Two cross members join the cabinets of a field robot and must come off for transport. Each end is held between a pair of these plates. Positions are from the cabinet wall's outer face and the member's axis.

- Cross member: 30 wide, 50 high, its end against the wall.
- Two pins pass through plate, member and plate: a 9 mm fit bolt 22 mm out and 13 up, and an 8 mm cam lever stud 44 mm out and 5 down. There must be no play.
- Side loads on the wheels put 250 N m into each joint. The two pins carry it as a couple, about 8.8 kN each per pair of plates.
- The wall is 3 mm steel, with a 10 mm steel bar welded to its inner face behind each pair of plates. The plate is fixed to it for good.
- A curtain rail's 2 mm tab lies against the member's underside and comes within 60 mm of the wall.
- Outdoors; 80 a year.

The pins are only 28 mm apart, so their force is high and the hole walls matter most. Each plate takes half, 4.4 kN. In 4 mm plate on the 8 mm stud that presses with about 138 MPa, which S235 bears.

The plate is 84 mm high and reaches 67 mm from the wall, with its free corners rounded by 14 mm. Its lower outer corner is cut off at a slant, which clears the curtain rail's tab by 0.9 mm. At the wall it bends to only about 30 MPa. A tab 50 mm high goes through a slot in the wall, which places the plate while it is welded.

Welding would pull finished holes out of line. So the plate is laser-cut first, and the two pin holes are drilled and reamed once both plates are welded, in one go through plate, member and neighbouring plate, so that the pins fit all three. There is also a 5 × 34 mm slot near the wall and a spare 5.5 mm hole.

CAD program (CadQuery, mm):

```python
"""Fork plate. x from the cabinet wall's outer face along the member, y up from the ground; the member's axis is at y = 683."""

import cadquery as cq

CLEAR = {3: 3.4, 4: 4.5, 5: 5.5, 6: 6.6, 8: 9}  # ISO 273, medium
TRACK = 1500
CAB_W = 216
WALL_T = 3
FIT_HOLE = 9
LEVER_HOLE = 8
WALL_FACE = TRACK / 2 - CAB_W / 2
FORK_T, FORK_L, FORK_Z, FORK_R, FORK_TAB = 4, 67, (640, 724), 14, 50
FORK_SLOT, FORK_SLOT_AT = (5, 34), (7, 688)
LEVER_AT, FORK_BOLT_AT, FORK_SPARE_AT = (598, 678), (620, 696), (597, 712)  # distance from the robot's middle, height above the ground

(low, top), mid = FORK_Z, sum(FORK_Z) / 2
plate = (
    cq.Workplane("XY")
    .polyline([(0, low), (FORK_L * 0.6, low), (FORK_L, low + 26), (FORK_L, top), (0, top),
               (0, mid + FORK_TAB / 2), (-WALL_T, mid + FORK_TAB / 2), (-WALL_T, mid - FORK_TAB / 2), (0, mid - FORK_TAB / 2)])
    .close()
    .extrude(FORK_T / 2, both=True)
    .edges("|Z")
    .filter(lambda e: e.Center().x > FORK_L / 2)
    .fillet(FORK_R)
)

slot = cq.Workplane("XY").box(*FORK_SLOT, FORK_T).edges("|Z").fillet(1).translate((*FORK_SLOT_AT, 0))
plate = plate.cut(slot)

face = cq.Workplane("XY", origin=(0, 0, FORK_T / 2))
for (y, z), d in ((FORK_SPARE_AT, CLEAR[5]), (FORK_BOLT_AT, FIT_HOLE), (LEVER_AT, LEVER_HOLE)):
    plate = plate.copyWorkplane(face).pushPoints([(WALL_FACE - y, z)]).hole(d)

result = plate
```
